One straight member serves a small teaching robot eight times, as frame, board carrier and lift links. Datum: the centre of one end face. It is 90 mm long, because four of them make a frame 90 mm long and wide, and members stack at 10 mm centres.

M3 bolts cross its middle plane at any multiple of 5 mm from the end; hinge pins sit at 5, 50 or 85 mm. Steel nuts of 5.9 × 10 × 2 mm and bracket strips of 5.9 × 2 mm lie against either side of that plane, with the 5.9 mm along the member, centred at 5, 15 and so on to 85 mm. Strips pass out above and below. On the frame's cross members and the board carrier they lie lengthwise instead, with the 5.9 mm upright, bolted at 5, 15, 55 or 75 mm, and leave sideways. An M3 × 6 bolt clamps strip and nut through the member. Nuts must stay in place before their bolt is in.

Worst load: 4.4 N in the middle plane, across the member's line and 57 mm beyond its end, while it is held at 50 and 85 mm. Dry classrooms. We need 4,000 a year.

At 4,000 identical pieces a year a mould pays, so I choose ABS. The bolt settles the middle wall: 6 mm less strip and nut leaves 2 mm. With flanges of 2 mm above and below it becomes an I section of 10 × 10 mm, with a channel on each side where nuts and strips lie. It is 6 mm high, so a strip laid lengthwise has 0.1 mm to spare.

Two mould halves form the channels, with 0.6° of draft, and the 3.2 mm holes. Side cores form two rows of slots, 6.2 × 2.2 mm, in each flange. A rib at each end of a slot narrows it to 5.8 mm, so a 5.9 mm nut is pinched by 0.1 mm; a lead-in at the mouth lets it start by hand. The 10 mm nut then ends flush.

The weakest section runs through slots and hole, with a modulus of about 79 mm³. At 45 mm the load gives 4.4 × 102 = 449 N mm, or 5.7 MPa, which is little for ABS. A half hole at each end continues the 5 mm pitch across butted members.

The model, in FreeCAD:

```python
"""Beam. Along x, with the origin at mid-length, 45 mm from the datum at the end face; the web in the xz plane. Each half of the mould forms one channel; side cores form the slots."""

import math
import FreeCAD as App
import Part
from FreeCAD import Vector

BEAM_L, BEAM_W, WALL = 90, 10, 2
SLOT_PITCH, HOLE_PITCH = 10, 5
SLOT_L, SLOT_W = 6.2, 2.2
PINCH, PINCH_W, PINCH_LEAD = 0.1, 0.8, 0.8  # a rib at each end of a slot holds a nut until its bolt is in: interference, width and lead-in
M3_HOLE = 3.2
DRAFT = 0.6  # on moulded faces, degrees
STRIP_W = 5.9
TAPER = math.tan(math.radians(DRAFT))


def prism(points, direction):
    """A closed profile through the points, extruded along the direction."""
    return Part.Face(Part.makePolygon(points + points[:1])).extrude(direction)


def slot_room():
    """A slot through both flanges, with a rib at each end that runs out at the mouths."""
    half, crest = BEAM_W / 2, (STRIP_W - PINCH) / 2
    slot = Part.makeBox(SLOT_L, SLOT_W, BEAM_W, Vector(-SLOT_L / 2, -SLOT_W / 2, -half))
    y = -PINCH_W / 2
    rib = prism(
        [
            Vector(SLOT_L / 2, y, -half),
            Vector(SLOT_L / 2, y, half),
            Vector(crest, y, half - PINCH_LEAD),
            Vector(crest, y, PINCH_LEAD - half),
        ],
        Vector(0, PINCH_W, 0),
    )
    return slot.cut([rib, rib.mirror(Vector(0, 0, 0), Vector(1, 0, 0))])


half, inner, slot = BEAM_W / 2, BEAM_W / 2 - WALL, slot_room()

end = BEAM_L / 2 - half * TAPER
beam = prism(
    [
        Vector(-BEAM_L / 2, 0, -half),
        Vector(-end, -half, -half),
        Vector(end, -half, -half),
        Vector(BEAM_L / 2, 0, -half),
        Vector(end, half, -half),
        Vector(-end, half, -half),
    ],
    Vector(0, 0, BEAM_W),
)

mouth = inner + (half - WALL / 2) * TAPER
channel = prism(
    [
        Vector(-BEAM_L, WALL / 2, -inner),
        Vector(-BEAM_L, half, -mouth),
        Vector(-BEAM_L, half, mouth),
        Vector(-BEAM_L, WALL / 2, inner),
    ],
    Vector(2 * BEAM_L, 0, 0),
)
beam = beam.cut([channel, channel.mirror(Vector(0, 0, 0), Vector(0, 1, 0))])

slot_count = BEAM_L // SLOT_PITCH
slots = [
    slot.translated(Vector((i - (slot_count - 1) / 2) * SLOT_PITCH, side * (WALL + SLOT_W) / 2, 0))
    for i in range(slot_count)
    for side in (-1, 1)
]
beam = beam.cut(slots)

holes = [
    Part.makeCylinder(M3_HOLE / 2, 2 * WALL, Vector(-BEAM_L / 2 + i * HOLE_PITCH, -WALL, 0), Vector(0, 1, 0))
    for i in range(BEAM_L // HOLE_PITCH + 1)  # a half hole at each end
]
beam = beam.cut(holes)

result = beam.removeSplitter()
Part.show(result)
```
